Each jet nozzle in our air shower is a hollow ball, 80 mm in diameter, that the user's staff aim by hand up to 30° any way. Two of these parts hold it, one on each face of a 1 mm wall panel, with the ball's centre in the middle of the sheet. One design must serve both faces.

The panel has an 86 mm port and three 4.5 mm holes on a 118 mm circle for M4 screws, whose heads are 7.6 mm wide. Between each part and the ball lies a rubber liner, bonded into the part, 76 mm bore, 88 mm outside and 3 mm thick. The ball should squeeze it by about 0.9 mm, for friction and sealing. No metal may rub on the ball. The ball's rear mouth is cut at 50° latitude, and its edge must never reach the liner. In front the sphere ends at 46.3° latitude, where a concave neck of 4 mm radius leads into the spout.

Air pressure on the ball is 375 Pa, about 2 N. The front is wiped with isopropanol. There are 24 in a cabin, so 9,600 a year.

Two identical dished rings clamp flat on the panel and trap the ball between their liners. At 9,600 a year a press tool pays, so I stamp them from 0.8 mm 304, which needs no paint against isopropanol.

The height of the crown matters most. Its underside lies 12.4 mm from the panel's middle plane, so the liner's inner edge sits at 9.4 mm, where the ball's radius is 38.9 mm against the liner's 38. That gives the 0.9 mm squeeze. With the ball tilted 30°, the edge of its mouth comes to 40 × sin 20° = 13.7 mm, still past the liner. In front the sphere then ends at 40 × sin 16.3° = 11.2 mm, still past the liner's inner edge, which does the sealing.

The bore is 78.4 mm, which keeps the metal 1.1 mm clear of the sphere, and 0.9 mm clear of the spout's neck at 30°. A 60° cone joins the crown to the outer flat, and the crown stays flat out to the liner's 88 mm edge.

The flat is 9.5 mm wide, enough for the 7.6 mm screw heads, and brings the ring to 128 mm outside.

The model, in build123d:

```python
"""Nozzle ring. Socket flange; turned over, it is the retaining ring. z = 0 is its seat on the panel, 0.5 from the panel's middle plane."""

import math
from build123d import *

CLEAR = {3: 3.4, 4: 4.5, 5: 5.5, 6: 6.6, 8: 9}
T_SPUN = 0.8
RING_D = 128
RING_PCD = 118
RING_FLAT, RING_R, RING_SLOPE, RING_CONE, RING_BORE = 9.5, 3.2, 60, 10, 78.4  # the bore stays 1.1 clear of the sphere


def bolt_circle(d, count, start=0):
    return [(d / 2 * math.cos(a), d / 2 * math.sin(a)) for a in (math.radians(start + 360 * k / count) for k in range(count))]


def strip(start, heading, steps, t):
    """Section of a sheet that lies to the left of a line. A step is a length, or a bend (degrees to the left, inside radius)."""
    at, way = Vector(*start), Vector(1, 0).rotate(Axis.Z, heading)
    sides = [at, at + way.rotate(Axis.Z, 90) * t]
    edges = [Edge.make_line(*sides)]
    for step in steps:
        if isinstance(step, tuple):
            angle, radius = step
            centre = sides[0] + way.rotate(Axis.Z, 90) * (radius + t if angle > 0 else -radius)
            arcs = [[centre + (p - centre).rotate(Axis.Z, angle * k) for k in (0, 0.5, 1)] for p in sides]
            edges += [Edge.make_three_point_arc(*arc) for arc in arcs]
            sides, way = [arc[2] for arc in arcs], way.rotate(Axis.Z, angle)
        else:
            edges += [Edge.make_line(p, p + way * step) for p in sides]
            sides = [p + way * step for p in sides]
    return Face(Wire.combine(edges + [Edge.make_line(*sides)])[0])


def spin(section):
    """Revolves a section, or a list of (radius, z), about z."""
    with BuildSketch(Plane.XZ) as profile:
        if isinstance(section, list):
            Polygon(*section, align=None)
        else:
            add(section)
    revolve(profile.sketch, Axis.Z)


def holes(points, d, plane=Plane.XY, reach=5):
    """Holes that reach so far to each side of a plane."""
    with Locations(plane), Locations(*points):
        Cylinder(d / 2, 2 * reach, mode=Mode.SUBTRACT)


RING_SCREWS = bolt_circle(RING_PCD, 3, 90)
RING_LINE = [RING_FLAT, (-RING_SLOPE, RING_R), RING_CONE, (RING_SLOPE, RING_R - T_SPUN), RING_BORE / 4]

with BuildPart() as part:
    spin(strip((RING_D / 2, T_SPUN), 180, RING_LINE, T_SPUN))
    Hole(RING_BORE / 2)
    holes(RING_SCREWS, CLEAR[4])

result = part.part
```
